This bush guides the upright stem of a mower's front caster. The stem turns endlessly in it. When somebody lifts the nose, it must also fall by 8 mm under the caster's own weight, because a sensor watches for that.

Measure from the chassis underside. A blind tower, 15.85 mm across at its mouth and narrowing by 0.6° a side, goes up 40.6 mm. Two pilot holes for 3.9 mm tapping screws stand 19 mm either side of its axis. The stem is 7.92 mm in diameter. Its collar, 10.4 mm across, carries the load upwards at 3 mm below the underside. A clip, 14 mm across, sits on the stem 37 mm above the collar and ends the fall.

The wheel may carry 75 N, 18 mm off the stem's axis. Mud and water splash from below. A worn caster has to come off without opening the chassis. 40,000 a year.

Falling freely matters as much as carrying the load, so the bush is acetal, which slides on steel without fresh grease. It is moulded, and its bore is then drilled to 8.1 mm. That leaves the stem 0.18 mm of play.

The clip sits 37 mm above the collar, and the stem must fall 8 mm, so the bush is 29 mm long. That length also steadies the stem: 75 N at 18 mm is a moment of 1,350 N mm, which presses on the bore's ends with 6 × 1,350 / (8 × 29²) = 1.2 MPa.

Its body is 15.6 mm across and tapers with the tower, so it fits all the way up. A flange 3 mm thick lies against the chassis underside and takes the collar's thrust. It is a long oval, 49 x 18 mm, just enough for the two screws. They go in from below, so the whole caster comes off with the chassis shut.

The model, in CadQuery:

```python
"""Caster bush. The stem turns and slides in it. It is screwed into its tower from below, so that a caster is changed with the chassis shut. Heights count from the ground, and the chassis underside lies at z = 84."""

import cadquery as cq

WALL = 3
TRAY_Z = 84
CLEAR = 4.4
CASTER_TOP = 110
SWIVEL_D = 15.6
SWIVEL_BORE = 8.1
SWIVEL_SCREW_R = 19

low = TRAY_Z - WALL
flange = (
    cq.Workplane("XY", origin=(0, 0, low))
    .slot2D(2 * SWIVEL_SCREW_R - 7 + 18, 18)
    .extrude(WALL, taper=1.0)
)
post = (
    cq.Workplane("XY", origin=(0, 0, TRAY_Z))
    .circle(SWIVEL_D / 2)
    .extrude(CASTER_TOP - TRAY_Z, taper=0.6)
)
bush = (
    flange.union(post)
    .faces(">Z")
    .workplane(origin=(0, 0, CASTER_TOP))
    .hole(SWIVEL_BORE)
    .pushPoints([(SWIVEL_SCREW_R, 0), (-SWIVEL_SCREW_R, 0)])
    .hole(CLEAR)
)

result = bush
```
